The rear roof half of a generator canopy is bolted down along both eaves. Each eave needs something above its flange for the bolts to screw into.
- The roof's flange is 2 mm steel, 60 mm wide and 1,798 mm long. x starts at its front end.
- The roof consists of two panels, welded together at x = 591.
- M8 x 20 bolts come up from inside the canopy, 42 mm in from its side, at x = 160, 620, 830, 1,150, 1,450 and 1,700.
- They pass through the wall's 2 mm flange, a rubber seal squeezed from 8 to 6 mm, and the roof's flange.
- Nobody can reach the upper side once the roof is on.
- The seal has to be pressed evenly between the bolts, up to 460 mm apart.
- Damp air; 400 a year.

No spanner gets above the flange once the roof is on, so the threads must already be there. One flat bar of S235, 25 x 8 mm, holds all six and is welded to the flange. Loose or single welded nuts would give threads too, but would leave the flange soft between bolts.

That stiffness matters to the seal. The bar has a second moment of 25 x 8³ / 12 = 1,067 mm⁴; the flange by itself has 60 x 2³ / 12 = 40. The thin sheet would bow up between bolts 460 mm apart and let the rubber loosen.

At 8 mm thick, the bar gives each M8 bolt a thread as long as its diameter. Under it lie 2 + 6 + 2 = 10 mm of flanges and seal, so a 20 mm bolt comes 2 mm out at the top.

The bar is 1,730 mm long, ends 30 mm past the last hole, and bridges the joint between the two panels. It is sawn, drilled and tapped in a jig, and powder coated with the roof.

The model, in OpenSCAD:

```openscad
// Rear eave strip. Here x starts at the canopy's front end; the roof's flange and this bar start at x = 2200.

$fn = 96;

LENGTH = 4000;
WALL = 60;
FRONT_DOOR_X = 1260;
DOOR_W = 740;
JAMB = 20;
POST_W = 180;
POST_X = FRONT_DOOR_X + DOOR_W + JAMB + POST_W / 2;
WALL_BOLT_X = [160, 600, 850, 1180, 1400, 1860, 2360, 2820, 3030, 3350, 3650, 3900];  // into skid and roof
STRIP = [25, 8];  // tapped flat bar inside the eaves
REAR_STRIP = [POST_X + POST_W / 2, LENGTH - WALL - 10];
BOLT_HOLE_D = 8;
eps = 0.1;

module eave_strip(x0, x1) {
    difference() {
        translate([x0, -STRIP[0] / 2, 0])
            cube([x1 - x0, STRIP[0], STRIP[1]]);
        for (x = WALL_BOLT_X)
            if (x0 < x && x < x1)
                translate([x, 0, -eps])
                    cylinder(d = BOLT_HOLE_D, h = STRIP[1] + 2 * eps);
    }
}

eave_strip(REAR_STRIP[0], REAR_STRIP[1]);
```
